Twelve times a year a lift mast needs a carrier for its two final limit switches and one belt switch. Measured upward from the lowest of four cross ties, the ties offer an M6 thread each at 0, 890, 2,050 and 2,865 mm on one vertical line; the limit switches, with M12 barrels, belong on that line at 310 and 2,660 mm and must not be adjustable, while the belt switch, also M12, sits at 80 mm and 65 mm to the side, behind the middle of a belt. The belt runs 39 mm ahead of the ties' faces, a passing cam presses each limit switch's roller back by 4 mm, and the hall is dry.

Everything lies in one plane, so a single flat blank will do: S235, 8 mm thick, cut by laser, with the small holes drilled, then powder coated.

The strip is 40 mm wide and 2,915 mm long, which leaves 25 mm beyond the end screws. An ear 40 mm wide reaches out to the belt switch, so that needs no bracket of its own.

The limit switches sit in round 12.5 mm holes. Slots would let someone shift a safety switch; these holes fix its height. The tie holes are 6.6 mm for M6.

At 8 mm the rail leaves 31 mm to the belt. The upper switch is 205 mm from its nearest tie and the lower one 310 mm. How far the rail bends under the switch rollers' push is still to be tested.

The part in CadQuery (millimetres):

```python
"""Limit rail. Its origin is the lowest tie's screw hole, on the face that lies against the ties; x runs up the mast and z toward the belt.
TIES_Z and the other heights are above the floor. The slots for position switches belong to the mast's other rail and aren't cut here."""

import cadquery as cq

CLEAR = {4: 4.5, 5: 5.5, 6: 6.6, 8: 9, 10: 11, 12: 13.5, 14: 15.5}  # ISO 273 clearance holes
ENTRY, EXIT = 700, 2900
STROKE = EXIT - ENTRY
TIES_Z = (345, 1235, 2395, 3210)
SENSOR_RAIL, SENSOR_X, SENSOR_SLOT, RAIL_OVERHANG = (40, 8), 335, (32.5, 12.5), 25  # each position switch can be set 10 up or down; the final limits are fixed
FLAG_Z = 730  # with the lift at ENTRY, the middle of the other rail's flag and that of this rail's cam are both at FLAG_Z
LIMIT_LAND = 110
TRIP, TRIP_LEAD = 15, 5  # their contacts are open 15 past a level, when the roller is still 5 short of the land
LIMITS_Z = (FLAG_Z - LIMIT_LAND / 2 - TRIP - TRIP_LEAD, FLAG_Z + LIMIT_LAND / 2 + STROKE + TRIP + TRIP_LEAD)
BELT_SWITCH_Z = 425  # a switch behind each belt sees its cords, and loses them if it breaks or goes slack
BELT_X = 400

(w, t), ear = SENSOR_RAIL, (BELT_SWITCH_Z - TIES_Z[0], BELT_X - SENSOR_X)
span = TIES_Z[-1] - TIES_Z[0]
ear_end = ear[1] + w / 2

rail = (
    cq.Workplane("XY")
    .center(span / 2, 0)
    .rect(span + 2 * RAIL_OVERHANG, w)
    .extrude(t)
    .edges("|Z")
    .fillet(3)
)
lug = (
    cq.Workplane("XY")
    .center(ear[0], ear_end / 2)
    .rect(w, ear_end)
    .extrude(t)
    .edges("|Z")
    .fillet(3)
)

result = (
    rail.union(lug)
    .faces(">Z")
    .workplane(origin=(0, 0, 0))
    .pushPoints([ear] + [(z - TIES_Z[0], 0) for z in LIMITS_Z])
    .hole(SENSOR_SLOT[1])
    .faces(">Z")
    .workplane(origin=(0, 0, 0))
    .pushPoints([(z - TIES_Z[0], 0) for z in TIES_Z])
    .hole(CLEAR[6])
)
```
